- Keeps rain and dust out of an electrical bay, under a service hatch that is opened often. 150 a year.
- The hatch is a flat 3 mm aluminium plate, 380 × 320 mm.
- It covers an opening of 330 × 270 mm with 15 mm corner radii, centred under it in a flat 2 mm sheet.
- Ten standoffs, 7.1 mm across, hold the hatch 4 mm above that sheet. Their centres lie 7.5 mm inside the hatch's edge.
- The gasket has to stay on the sheet when the hatch comes off.
- Outdoors all year, in sun and frost.

The standoffs fix the gap at 4 mm, so the seal's squeeze depends only on its own thickness. At 6 mm it is pressed by a third: enough to take up a slightly bowed plate, while the standoffs keep it from being crushed.

From the opening's edge to the nearest standoff there are 14 mm. A band 10 mm wide, flush with the opening, leaves 4 mm there for placing it by hand. The outline is thus 350 × 290 mm with 25 mm outer corners, which keeps the band's width even all round.

Closed-cell EPDM foam doesn't soak up water and stands sun and frost. With a self-adhesive back it stays on the sheet. A steel-rule die cuts the ring in one piece, so there is no joint to leak.

The model, in CadQuery:

```python
"""Hatch gasket."""

import cadquery as cq

HATCH_W = 380
HATCH_L = 320
HATCH_RIM = 25
FOAM_T = 6
GASKET_W = 10
HATCH_WINDOW = (HATCH_W - 2 * HATCH_RIM, HATCH_L - 2 * HATCH_RIM, 15)
GASKET = (HATCH_WINDOW[0] + 2 * GASKET_W, HATCH_WINDOW[1] + 2 * GASKET_W, HATCH_WINDOW[2] + GASKET_W)


def rounded_plate(width, length, radius):
    return cq.Workplane("XY").rect(width, length).extrude(FOAM_T).edges("|Z").fillet(radius)


gasket = rounded_plate(*GASKET).cut(rounded_plate(*HATCH_WINDOW))

result = gasket
```
